The column of a hand-operated lift table has an opening in each flank, 180 mm wide between two posts and 376 mm high between two rails, behind which a jack screw and guide rods move; it has to be closed against dust and fingers. The posts' flat faces run 25 mm outward from the opening before they round off, and have M4 threads 9 mm from its edges, 178 mm above and below its middle. Nothing leans on the closure but a knee or a boot, and at two a table the need is 240 a year.

A flat panel closes this opening, and steel DC01 of 2 mm takes a kick without a stiffening fold. It is laser-cut and powder coated, with nothing to bend.

The panel is 214 x 380 mm. It laps each post by 17 mm, well within the 25 mm flat, so it doesn't ride up on the rounding, and it covers each rail's edge by 2 mm. Four 4.5 mm holes sit 8 mm in from the sides and 12 mm from the ends, over the posts' threads. The corners have a 5 mm radius, because legs and hands pass close by. It is the same left and right and either way up, so it can't be fitted wrongly.

CAD program (FreeCAD, mm):

```python
"""Column side."""

import FreeCAD as App
import Part
from FreeCAD import Vector

CLEAR = {3: 3.4, 4: 4.5, 5: 5.5, 6: 6.6, 8: 9, 10: 11, 12: 13.5, 16: 17.5}


def corners(w, h, x=0, y=0):
    return tuple((x + i * w / 2, y + j * h / 2) for i, j in ((-1, -1), (1, -1), (1, 1), (-1, 1)))


COLUMN_D = 280
CORNER = 50
NARROW_RAIL = COLUMN_D - 2 * CORNER
SKIN_H = 380
SKIN_LAP = 17
SKIN_SCREW = 8

CAP_T = 2
SKIN_HEIGHTS = (-SKIN_H / 2 + 12, SKIN_H / 2 - 12)


def skin_holes(rail):
    return corners(rail + 2 * (SKIN_LAP - SKIN_SCREW), 2 * SKIN_HEIGHTS[1])


size = (NARROW_RAIL + 2 * SKIN_LAP, SKIN_H)
screw = 4
spots = skin_holes(NARROW_RAIL)

plate = Part.makeBox(size[0], size[1], CAP_T, Vector(-size[0] / 2, -size[1] / 2, 0))
plate = plate.makeFillet(5, [e for e in plate.Edges if e.BoundBox.ZLength > CAP_T / 2])
holes = [Part.makeCylinder(CLEAR[screw] / 2, CAP_T + 2, Vector(x, y, -1)) for x, y in spots]

result = plate.cut(holes)
Part.show(result)
```
